A robot's wrist swings in a fork, and a fault can carry it 1° past its range at either side. It needs a soft stop on the fork's floor, which must also close a hole there.

Datum: the fork's floor, on the hole's centre line. The hole is 42 mm across, with a 50 mm counterbore 1 mm deep. The swing axis lies 57 mm above the floor and crosses that line. The part that strikes is a 62 mm cylinder, with flats at its sides, 56 mm apart, to pass between the cheeks. Its centre line passes through the axis, and its far end is 55 mm from the axis; at the stop it stands 121° from straight out, to one side or the other. Everything else on the wrist that passes over the hole sweeps within 46 mm of the axis. The cheeks are 57 mm apart. The push is up to 600 N, with the brake already on. Some oil mist. 1,200 a year, one per robot.

At 121° the cylinder leans 31° below level, so a cone of 31° lets it lie along the rubber instead of hitting an edge. Being round, the cone serves both ends of the swing. Its height follows from the axis: the cone starts 6 mm above the floor at the 49.5 mm outside diameter and ends in a flat top at 10.5 mm, just under the 11 mm that the sweeping wrist leaves.

Below, a 41.9 mm plug reaches 4.5 mm under the floor. It centres the buffer and closes the hole, and the wider head rests in the counterbore. The buffer is bonded in.

NBR stands the oil. It is a hard grade, 90 Shore A: at the stop the far edge of the cylinder is only 2.1 mm above the floor, and under 600 N soft rubber could let it strike there. It strikes once the rubber gives about 3 mm, and that this grade gives less is not yet shown: a bonded buffer must be pressed in its fork with 600 N, and the edge must stay clear of the floor. Cone, shoulder and plug are too much shape for sheet, so it is pressed in a two-plate mould that parts at the shoulder. The underside is hollowed 9 mm deep, which leaves 6 mm of rubber at the centre instead of 15.

CAD program (FreeCAD, mm):

```python
"""Wrist buffer. Plugs the hole in the fork's floor; its cone lies along the wrist's head 1 degree past either end of the swing, J5."""

import math
import FreeCAD as App
import Part
from FreeCAD import Vector

FOREARM = 255
RANGE = {"J1": (-170, 170), "J2": (-120, 120), "J3": (-120, 151), "J4": (-270, 270), "J5": (-120, 120), "J6": (-360, 360)}
OVERRUN = 1  # J1, J2, J3 and J5 meet their buffers this many degrees past each end, and only in a fault
WRIST_BUFFER = (49.5, 10.5)  # J5: a cone on the fork's floor meets the wrist's head
SLOT_FLOOR = 198
PLUG_D = 42
PLUG_HEAD = (3, 1)
WRIST_D = 62


def revolved(points):
    """A solid of revolution about z from (radius, z) points."""
    profile = [Vector(r, 0, z) for r, z in points]
    face = Part.Face(Part.makePolygon(profile + profile[:1]))
    return face.revolve(Vector(0, 0, 0), Vector(0, 0, 1), 360)


(d, top), tilt, seat = WRIST_BUFFER, math.radians(RANGE["J5"][1] + OVERRUN - 90), -PLUG_HEAD[1]
apex = FOREARM - SLOT_FLOOR - WRIST_D / 2 / math.cos(tilt)
part = revolved([(0, top), ((apex - top) / math.tan(tilt), top), (d / 2, apex - d / 2 * math.tan(tilt)), (d / 2, seat),
                 (PLUG_D / 2 - 0.05, seat), (PLUG_D / 2 - 0.05, -4), (PLUG_D / 2 - 0.6, -4.5), (12, -4.5), (8, top - 6), (0, top - 6)])

result = part
Part.show(result)
```
